A sprung wheel carrier slides on this upright rod. Height counts from the top face of the lower plate.

The upper plate's underside is at 148 mm. Both plates are 4 mm thick steel, each with a reamed 9 mm hole in line with the other; these holes must locate the rod. There is free room beyond both plates.

Two plastic bushes with a 12 mm bore run on the rod, 102 mm apart. The lower one works between 10 and 36 mm. In hard starts with the whole weight on the wheels, it pushes sideways with 160 N and the upper one with about 105 N.

The rod works close to the floor, among dust and the odd splash of mopping water, and gets no grease. The two plates must also be held at their distance by it. We need 3,200 a year.

Plastic bushes without grease want a smooth surface that doesn't rust, so the rod is stainless 303, turned and then ground to 11.92 mm. That leaves 0.08 mm in the bushes.

A spigot at each end, 8.97 mm across and 3 mm long, stands in the plate's reamed hole. The shoulders, 148 mm apart, set the distance between the plates. The spigot is 1 mm shorter than the plate is thick, so a washer over the hole clamps the plate against the shoulder and not the spigot's end.

Both ends are tapped M6, 15 mm deep, which leaves about 1.5 mm of wall in the spigot.

The worst bending comes at the top of the stroke: 160 N at 36 mm on a 148 mm span is 4.4 N m, or 26 MPa. Stiffness and wear, not strength, govern here.

The part in CadQuery (millimetres):

```python
"""Guide rod."""

import cadquery as cq

CORE = {3: 2.5, 4: 3.3, 5: 4.2, 6: 5, 8: 6.8}
TAP_DEPTH, DRILL_DEPTH, LEAD_IN = 15, 19, 0.5  # of the blind M6 holes
SHEET = 4
FLOOR_Z = 34
ROD_D = 12
ROD_SPIGOT = (9, 3)
BRIDGE_Z = 186
FLOOR_TOP = FLOOR_Z + SHEET
ROD_L, ROD_FIT, SPIGOT_FIT = BRIDGE_Z - FLOOR_TOP, ROD_D - 0.08, ROD_SPIGOT[0] - 0.03

d = ROD_FIT
length = ROD_L
spigot = (SPIGOT_FIT, ROD_SPIGOT[1])

rod = cq.Workplane("XY").circle(d / 2).extrude(length)
for end in ("<Z", ">Z"):
    rod = rod.faces(end).workplane().circle(spigot[0] / 2).extrude(spigot[1])
    rod = rod.faces(end).workplane().cboreHole(CORE[6], 6, TAP_DEPTH, DRILL_DEPTH)

# spigot rims and thread lead-ins
rod = rod.faces("<Z or >Z").edges().chamfer(LEAD_IN)

result = rod
```
